Design the part that closes the underside of a toy robot's drive module and carries its gears and motors; 100,000 a year, used indoors. From the module's centre at axle height (x right, y forward, z up), it fills a case opening of 52.8 × 100.8 mm at z = −12. Gears fill |x| = 15.2 to 22.4 and turn on 2 × 12 mm steel pins along x: at y = −20.5 and −9 on both sides, and at 7.2 on the right, loaded with up to 11 N; the gear at 7.2 fills only x = 17 to 22.4. Output gears with 3 and 7.4 mm journals turn at y = −32, their upper halves held by the case. Two size 130 motors lie across: the left at y = 0.7, z = −2.5, its 9.9 mm tail boss pointing right, and the other at y = 18.7, z = 0. A 20 × 31 × 12.5 mm battery at y = −26 comes out downward past a door with an M2 screw at y = −45.4. A switch (12.4, 39) and a charging socket (−16, 43) are reached from below.

Gears need fixed centres without shimming, so one ABS moulding holds every pin. A 1.5 mm floor, 0.15 mm clear of the case all round, carries an inner and an outer rib on each side.

The ribs rise to z = 2.6 round the pins. Each 1.97 mm hole is closed, with 1.6 mm of plastic above it, and two slides form these holes from the sides. The right pin at y = 7.2 is the awkward one: the seat for the left motor's tail would leave only 0.55 mm beside it. Its inner seat therefore moves outward to a rib of its own, at x = 15.2 to 16.8.

Motor seats open upward, so the motors drop in. The output journals get half seats.

At the rear, a bridge takes a brass M2 insert from above, so the screw pulls it onto a shoulder and not out. Four screw wells join the base to the case.

The model, in CadQuery:

```python
"""Module base. Closes the case; it carries the gear pins, the lower halves of the other seats, and the thread of the door's screw."""

import math
import cadquery as cq

U = 8.0  # hole pitch of the building blocks that the robot is made of
PLAY = 0.2  # between neighbouring blocks
DRAFT = 0.6
SLOPE = math.tan(math.radians(DRAFT))
WALL = 1.5
DRIVE_Y = -4 * U
CASE_X, CASE_Y = 3.5 * U - PLAY / 2, 6.5 * U - PLAY / 2
CASE_BOTTOM = -12.0
FLOOR = CASE_BOTTOM + WALL
MODULE = 0.5
PINION, FIRST, SECOND, OUTPUT, IDLE = 10, 30, 36, 36, 36  # teeth
GEAR_PIN_SEAT = 1.97
PIN_FACE, PIN_WALL = 25.1, 2.6  # a gear pin is pressed in flush with this face of the base, whose ribs stand so far round it
INNER_RIB, OUTER_RIB = (12.6, 15.0), (22.6, 24.2)
IDLE_RIB, IDLE_NOTCH = (15.2, 16.8), -2.0  # the idler's pin is seated beyond the left motor's tail, and ends free over a notch in the inner rib
JOURNAL = 7.4
STUB = 3.0
RUNNING = 0.25
SECOND_Y = DRIVE_Y + MODULE * (OUTPUT + PINION) / 2
FIRST_Y = SECOND_Y + MODULE * (SECOND + PINION) / 2
IDLE_Y = FIRST_Y + 16.2  # two shifted wheels mesh closer than their pitch circles
MOTOR_DROP = 2.5  # the left motor lies flat and low, to leave room for a speaker under the case's top
MOTOR_AT = {
    -1: (FIRST_Y + math.sqrt((MODULE * (FIRST + PINION) / 2) ** 2 - MOTOR_DROP**2), -MOTOR_DROP),
    1: (IDLE_Y + MODULE * (IDLE + PINION) / 2, 0),
}
MOTOR_FLATS = 15.1
MOTOR_NOSE = 6.15
MOTOR_TAIL = 9.9
CASE_SCREWS = [(s * x, y) for s in (-1, 1) for x, y in ((17.6, -46.3), (22.8, 5 * U))]
WELL_TOP = CASE_BOTTOM + 3.4
CLEAR = 2.4
RIB_SPAN = (-42.0, 26.0)
BASE_PLAY = 0.15
BATTERY, BATTERY_Y, BATTERY_Z = (20.0, 31.0, 12.5), -26.0, FLOOR + 2  # the pack has room to swell into the door's pad
DOOR_X, DOOR_REAR, DOOR_FRONT = 11.0, -41.9, -10.4
DOOR_SCREW_Y, DOOR_SLIDE, DOOR_LUG = -45.4, 1.4, 3.3
BRIDGE_Z = -4.2
INSERT_D, INSERT_LONG, INSERT_Z = 3.0, 4.0, BRIDGE_Z + 0.8  # the screw draws the insert onto its shoulder
SWITCH_AT = (12.4, 39.0)
JACK_AT = (-16.0, 43.0)
JACK_NOSE = 5.6


def turned(*points):
    """A body of revolution about Z, from (radius, z) points."""
    return cq.Workplane("XZ").polyline(points).close().revolve(360, (0, 0, 0), (0, 1, 0))


def rib(x0, x1, y0, y1, root, tip):
    """A drafted block that has its full size at z = root."""
    plane = cq.Plane(((x0 + x1) / 2, (y0 + y1) / 2, root), (1, 0, 0), (0, 0, 1 if tip > root else -1))
    return cq.Workplane(plane).rect(abs(x1 - x0), abs(y1 - y0)).extrude(abs(tip - root), taper=DRAFT)


def post(x, y, d, root, tip):
    """A drafted round post that has the diameter d at z = root."""
    return turned((0, root), (d / 2, root), (d / 2 - abs(tip - root) * SLOPE, tip), (0, tip)).translate((x, y, 0))


def gear_pins(s):
    """Where the gears of one side turn on steel pins; the right side has an idler, as its motor lies further forward."""
    return [SECOND_Y, FIRST_Y] + [IDLE_Y] * (s > 0)


def seat(s, y, z, d, start, end, drop=0.0):
    """A round seat along X in the ribs of side s, opened upward by drop."""
    room = cq.Workplane("YZ", origin=(s * start, y, z))
    if drop:
        room = room.moveTo(-d / 2, drop).lineTo(-d / 2, 0).threePointArc((0, -d / 2), (d / 2, 0)).lineTo(d / 2, drop).close()
    else:
        room = room.circle(d / 2)
    return room.extrude(s * (end - start))


def pin_walls(s):
    """The stretches of one side's inner rib in which the base rises round the gear pins."""
    return [(SECOND_Y - PIN_WALL, FIRST_Y + PIN_WALL)] + [(IDLE_Y - PIN_WALL, IDLE_Y + PIN_WALL)] * (s > 0)


def gear_pin_hole(s, y):
    """One hole through both ribs of the base."""
    r, end = GEAR_PIN_SEAT / 2, INNER_RIB[0] - 0.2 - PIN_FACE
    hole = turned((0, end), (r, end), (r, -0.3), (r + 0.5, 0.2), (0, 0.2))
    return hole.rotate((0, 0, 0), (0, 1, 0), s * 90).translate((s * PIN_FACE, y, 0))


def gear_seats():
    """Seats for the output gears and motors, half in the case and half in the base."""
    seats = []
    for s in (1, -1):
        seats += [seat(s, DRIVE_Y, 0, STUB + RUNNING, INNER_RIB[0] + 1, INNER_RIB[1] + 1), seat(s, DRIVE_Y, 0, JOURNAL + RUNNING, OUTER_RIB[0] - 1, OUTER_RIB[1] + 1)]
        y, z = MOTOR_AT[s]
        for side, d in ((s, MOTOR_NOSE), (-s, MOTOR_TAIL)):
            seats.append(seat(side, y, z, d + 0.06, INNER_RIB[0] - 1, IDLE_RIB[0], PIN_WALL + 1 - z))
    return seats


x, y = CASE_X - WALL - BASE_PLAY, CASE_Y - WALL - BASE_PLAY
(left_y, left_z), motor_front, tunnel = MOTOR_AT[-1], MOTOR_AT[1][0] + MOTOR_FLATS / 2, DOOR_LUG + 0.2
idle_rear, idle_front = pin_walls(1)[-1]
door_rear, door_front = DOOR_REAR - DOOR_SLIDE - BASE_PLAY, DOOR_FRONT + BASE_PLAY

base = rib(-x, x, -y, y, FLOOR, CASE_BOTTOM)
for half_width, rear in ((DOOR_X + BASE_PLAY, door_rear), (tunnel, -CASE_Y)):
    base = base.cut(
        cq.Workplane("XY", origin=(0, rear, CASE_BOTTOM)).box(2 * half_width, door_front - rear, WALL, centered=(True, False, False))
    )
base = base.cut(
    cq.Workplane("XY", origin=(*SWITCH_AT, CASE_BOTTOM)).box(13, 9, WALL, centered=(True, True, False)).edges("|Z").fillet(2)  # room for a fingertip
)
base = base.cut(cq.Workplane("XY", origin=(*JACK_AT, CASE_BOTTOM)).circle(JACK_NOSE / 2 + 0.5).extrude(WALL))

base = base.union(rib(-tunnel - 1.4, tunnel + 1.4, -y, door_rear, FLOOR, BRIDGE_Z + WALL))
base = base.cut(rib(-tunnel, tunnel, -y - 1, DOOR_REAR, FLOOR - 0.2, BRIDGE_Z))
base = base.union(post(0, DOOR_SCREW_Y, 2 * INSERT_D, BRIDGE_Z, INSERT_Z + INSERT_LONG))
bore, top = INSERT_D / 2, INSERT_Z + INSERT_LONG
base = base.cut(
    turned(
        (0, BRIDGE_Z - 0.1),
        (CLEAR / 2, BRIDGE_Z - 0.1),
        (CLEAR / 2, INSERT_Z),
        (bore, INSERT_Z),
        (bore, top - 0.3),
        (bore + 0.4, top + 0.1),
        (0, top + 0.1),
    ).translate((0, DOOR_SCREW_Y, 0))
)
base = base.union(rib(INNER_RIB[0] + 1, IDLE_RIB[1], idle_rear, idle_front, FLOOR - 0.1, PIN_WALL))

for s in (1, -1):
    base = base.union(rib(s * INNER_RIB[0], s * INNER_RIB[1], *RIB_SPAN, FLOOR - 0.1, -0.02))
    for span in pin_walls(s):
        base = base.union(rib(s * INNER_RIB[0], s * INNER_RIB[1], *span, FLOOR - 0.1, PIN_WALL))
    base = base.union(
        rib(s * (INNER_RIB[0] - 1.4), s * (INNER_RIB[0] + 0.5), SECOND_Y - 1.6, SECOND_Y + 1.6, FLOOR - 0.1, PIN_WALL - 0.6)
    )  # backs this pin; the motor backs the others
    base = base.union(rib(s * OUTER_RIB[0], s * OUTER_RIB[1], RIB_SPAN[0], SECOND_Y, FLOOR - 0.1, -0.02))
    base = base.union(rib(s * OUTER_RIB[0], s * OUTER_RIB[1], SECOND_Y - PIN_WALL, gear_pins(s)[-1] + PIN_WALL, FLOOR - 0.1, PIN_WALL))
    bevel = (
        cq.Workplane("XZ")
        .polyline([(s * (PIN_FACE - 1.2), PIN_WALL + 0.2), (s * (PIN_FACE + 0.3), PIN_WALL - 1.3), (s * (PIN_FACE + 0.3), PIN_WALL + 0.2)])
        .close()
        .extrude(y, both=True)
    )
    for at_y in gear_pins(s):
        pad = rib(s * (OUTER_RIB[0] + 0.5), s * (PIN_FACE - FLOOR * SLOPE), at_y - 2.2, at_y + 2.2, FLOOR - 0.1, PIN_WALL)
        base = base.union(pad.cut(bevel))
    for at_y in gear_pins(s):
        base = base.cut(gear_pin_hole(s, at_y))
    for at_y in (BATTERY_Y - 11, BATTERY_Y + 11):  # these guide the battery and stop the door
        base = base.union(rib(s * (BATTERY[0] / 2 + 0.2), s * (INNER_RIB[0] + 0.5), at_y - 0.55, at_y + 0.55, FLOOR, -4))
    base = base.union(rib(s * 8, s * (INNER_RIB[0] + 0.5), door_front, DOOR_FRONT + 1.15, FLOOR, BATTERY_Z + 3))
    base = base.union(rib(s * 5, s * 6.1, left_y - 6, left_y + 6, FLOOR - 0.1, left_z - MOTOR_FLATS / 2 - 0.02))

base = base.union(rib(-6, 10, motor_front + 0.05, motor_front + 1.2, FLOOR - 0.1, -3))
base = base.cut(rib(INNER_RIB[0] - 1, IDLE_RIB[0], idle_rear - 0.4, idle_front + 0.4, PIN_WALL + 0.1, IDLE_NOTCH))
base = base.cut(rib(INNER_RIB[0] - 1, IDLE_RIB[0], IDLE_Y - 0.4, idle_front - 0.8, PIN_WALL + 0.1, FLOOR))  # cored against sink
for room in gear_seats():
    base = base.cut(room)
for p in CASE_SCREWS:
    base = base.union(post(*p, 6.8, FLOOR, WELL_TOP))
    base = base.cut(post(*p, 4.7, CASE_BOTTOM - 0.1, WELL_TOP - 1.4)).cut(post(*p, CLEAR, CASE_BOTTOM, 0))

result = base
```
